Job: keep rain and spray out of a pellet hopper when its lid is shut.

The seal lives under the lid's roof, which measures 468 x 517 mm between the skirts. Shut, the roof stands 4 mm above the hopper's rim. That rim is the edge of 2 mm sheet, a rectangle of 462 x 511 mm outside, centred under the lid. Because the hinges have play and the boxes are welded, the rim will not always land on the same line. One quarter-turn lock near the middle of the lid closes it by hand, so the seal must be soft. It sees sun at its edge, feed dust, damp and heat to 40 °C, and stays with the lid when it opens. 50 a year.

A hand-turned lock has to squeeze nearly two metres of rim, which calls for soft closed-cell EPDM foam rather than solid rubber. Closed cells take up no water, and EPDM stands the sun. At 6 mm thick the foam is pressed to 4, a third of its height, which leaves travel for a rim that is not quite flat.

The ring is 466 x 515 mm outside, 1 mm clear of the skirt on each side, and 12 mm wide. The rim lands 2 mm inside the outer edge and leaves 8 mm of foam inward.

It is cut in one piece, because four strips would meet at the corners and could open there. The inner corners have a 4 mm radius. Self-adhesive backing fixes it to the roof, so a farmer can peel it off and replace it.

CAD program (CadQuery, mm):

```python
"""Lid gasket."""

import cadquery as cq

LID_X = 236
LID_FRONT = -298
LID_REAR = 223
LID_GASKET_W, LID_GASKET_T, LID_GASKET_IN = 12, 6, 3  # soft closed-cell foam, which the rim squeezes to 4

width, length = 2 * (LID_X - LID_GASKET_IN), LID_REAR - LID_FRONT - 2 * LID_GASKET_IN

opening = (
    cq.Workplane("XY")
    .rect(width - 2 * LID_GASKET_W, length - 2 * LID_GASKET_W)
    .extrude(LID_GASKET_T)
    .edges("|Z")
    .fillet(4)
)

result = (
    cq.Workplane("XY")
    .rect(width, length)
    .extrude(LID_GASKET_T)
    .edges("|Z")
    .fillet(1)
    .cut(opening)
)
```
